- Body of a robot's shoulder-size joint: holds the drive and carries the next link on a side branch.
- Datum: where the joint axis (z, toward the cap) meets the branch axis (x).
- Drive: Ø142 up to a seat at z = −30, then a Ø117.9 motor barrel up to z = 27. Twelve M5 × 50 screws on Ø132 come from the output end through 39 mm of drive. A Ø3 pin at radius 66 on +x, midway between two of them, stands 2.5 mm past the seat.
- Output end at z = −90: takes a lip seal, Ø148 × 4.
- Branch face at x = 94: takes a Ø141.9 × 12 spigot with twenty radial M4, 5.5 mm below the face, and a Ø4 dowel standing 3 mm proud. The dowel is level with the screws, toward +z, midway between two of them. An 11 mm wide, 1 mm thick rubber band covers the screws, flush with Ø154.
- Cap: Ø156, on a seam tilted 18°, at z = 60 on the axis and higher toward the branch. Its screws go into a plate on the drive, and a foam gasket, squeezed to 2 mm, seals the seam.
- Cables pass from the branch up beside the motor.
- Load: 459 N m peak, as torque on the drive and as bending on the branch. On one of the arm's two housings the branch carries the next joint, whose 459 N m peak also twists it.
- 800 a year; dust and splashes.

A barrel with a side branch, hollow throughout, suits sand casting in A356 round a core. Only the three mouths and the drive's seat need cutting.

The barrel is Ø156 with a 5 mm wall. An inner ledge, 12 mm thick, takes the drive. Its Ø118 opening centres the motor barrel, so the Ø142 gear can stand 2 mm clear of the wall. The M5 screws have 50 − 39 = 11 mm of thread in the ledge.

The branch meets the barrel in a 14 mm blend, where the bending of 459 N m passes over, and the next joint's twist with it. Behind its Ø142 socket the branch is cast to Ø139. The socket's cutter therefore always finds metal and leaves a clean step.

At the output end the seal's seat is 4.5 mm deep and leaves 4 mm of wall. The slanted rim is 85 mm high on the branch side, above the branch's top at 77 mm. On the far side it drops to 35 mm, which opens the electronics to a hand.

The part in CadQuery (millimetres):

```python
"""Large housing."""

import math
import cadquery as cq

CLEARANCE = {3: 3.4, 4: 4.5, 5: 5.5, 6: 6.6, 8: 9, 10: 11}
SUNK_HEAD = 2.24  # ISO 10642, in thread diameters
DRILL_POINT = 140
LEAD = 0.5  # lead-in chamfer of seats and spigots
SLIDE = 0.01
BAND_T = 1
BAND_SINK = 0.3
SOCKET_STOCK = 1.5  # the branch is cast this much under its socket
SEAL_SEAT = (1, 4.5)
MOTOR_PIN = 3
PIN_CLEARANCE = 0.1
MOTOR_PIN_DEPTH = 5

# Origin: where the branch crosses the axis; +z to the cap, +x along the branch.
r = 78  # housing
wall = 5
out = 90  # to the housing's output end
branch = 94  # to the branch's face
blend = 14
band = 11
spigot = 12
radial = (4, 12, 20)  # screws under the band: thread, length, count
pin = 4  # the seam's dowel
rim = 60  # height of the cap's slanted seat on the axis
slant = 18
top = 95
gear_l = 42
gear_sunk = 8  # from the output end to the circular spline
gear_screws = (5, 50, 12, 66)  # thread, length, count, radius
flange = 5  # front flange and motor flange, each
ledge = 12  # the housing's inner flange
stator_r = 55
motor_wall = 4

neck = r - 1
seat_r = neck - BAND_T
radial_z = band / 2  # the radial screws, below the socket's face
bore_r = r - wall
socket_r = bore_r - 2
ledge_z = gear_sunk - out + gear_l + 2 * flange
motor_r = stator_r + motor_wall
mouth_r = bore_r + SEAL_SEAT[0]


def revolve_alone(*points):
    """A turned piece from the (r, z) corners of its half section."""
    return cq.Workplane("XZ").polyline(points).close().revolve(360, (0, 0, 0), (0, 1, 0))


def point_depth(d, point=DRILL_POINT):
    return d / 2 / math.tan(math.radians(point / 2))


def drilled(d, depth):
    """A hole from z = 0 up, with the drill's point."""
    return revolve_alone((0, 0), (d / 2, 0), (d / 2, depth), (0, depth + point_depth(d)))


def countersunk(d, depth):
    """For an ISO 10642 head that lies BAND_SINK below z = 0."""
    head, shank = SUNK_HEAD * d / 2 + BAND_SINK, CLEARANCE[d] / 2
    return revolve_alone((0, 0.1), (head + 0.1, 0.1), (shank, shank - head), (shank, -depth), (0, -depth))


def housing_skin():
    """The barrel and its branch, blended, below the cap's slanted seat."""
    barrel = (
        cq.Workplane("XY", origin=(0, 0, -out))
        .circle(r)
        .extrude(out + 2 * top)
        .rotate((0, 0, 0), (0, 0, 1), 180)
    )
    skin = barrel.union(cq.Workplane("YZ").circle(neck).extrude(branch + blend))
    skin = skin.edges().filter(lambda e: e.geomType() not in ("LINE", "CIRCLE")).fillet(blend)

    a = math.radians(slant)
    rim_plane = cq.Plane(origin=(0, 0, rim), xDir=(math.cos(a), 0, math.sin(a)), normal=(-math.sin(a), 0, math.cos(a)))
    above = cq.Workplane(rim_plane).rect(6 * r, 6 * r).extrude(4 * r)
    beyond = cq.Workplane("YZ", origin=(branch - band, 0, 0)).rect(6 * r, 6 * r).extrude(branch)
    return skin.cut(above).cut(beyond)


def housing_room(past=1):
    """The hollow: the gear's bore, the opening in the ledge, the motor room and the branch."""
    low, high, ledge_top = -out - past, rim + r / 2 + past, ledge_z + ledge
    below = (
        cq.Workplane("XY", origin=(0, 0, ledge_top))
        .circle(r)
        .extrude(-2 * out)
        .rotate((0, 0, 0), (0, 0, 1), 180)
    )
    turned = revolve_alone(
        (0, low), (bore_r, low), (bore_r, ledge_z), (motor_r, ledge_z),
        (motor_r, ledge_top), (bore_r - 2, ledge_top), (bore_r, ledge_top + 2), (bore_r, high), (0, high),
    ).rotate((0, 0, 0), (0, 0, 1), 180)
    return cq.Workplane("YZ").circle(socket_r - SOCKET_STOCK).extrude(branch + past).cut(below).union(turned)


housing = housing_skin()
housing = housing.union(cq.Workplane("YZ", origin=(branch - band, 0, 0)).circle(seat_r).extrude(band))
housing = housing.cut(housing_room())

mouth = revolve_alone((0, 0), (mouth_r + LEAD, 0), (mouth_r, LEAD), (mouth_r, SEAL_SEAT[1]), (0, SEAL_SEAT[1]))
housing = housing.cut(mouth.translate((0, 0, -out)))

# the bore for a spigot, the holes of the radial screws and the dowel's slot
floor = -spigot - 0.5
socket = (
    cq.Workplane("XY", origin=(branch, 0, 0))
    .polyline([(0, 0), (0, socket_r + LEAD), (-LEAD, socket_r), (floor, socket_r), (floor, 0)])
    .close()
    .revolve(360, (0, 0, 0), (1, 0, 0))
)
housing = housing.cut(socket)

screw = countersunk(radial[0], seat_r - socket_r + 1).translate((branch - radial_z, 0, seat_r))
for k in range(radial[2]):
    housing = housing.cut(screw.rotate((0, 0, 0), (1, 0, 0), (k + 0.5) * 360 / radial[2]))

slot_depth = radial_z + pin / 2 + 0.5
slot = cq.Workplane("XY").box(
    slot_depth, pin + 2 * SLIDE, seat_r - socket_r + 2, centered=(False, True, False)
).translate((branch - slot_depth, 0, socket_r - 1))
housing = housing.cut(slot)

d, _, count, screw_r = gear_screws
gear_holes = (
    cq.Workplane("XY", origin=(0, 0, ledge_z))
    .polarArray(screw_r, 180 / count, 360, count)
    .circle(d / 2)
    .extrude(ledge)
)
housing = housing.cut(gear_holes)
housing = housing.cut(drilled(MOTOR_PIN + PIN_CLEARANCE, MOTOR_PIN_DEPTH).translate((screw_r, 0, ledge_z)))

result = housing
```
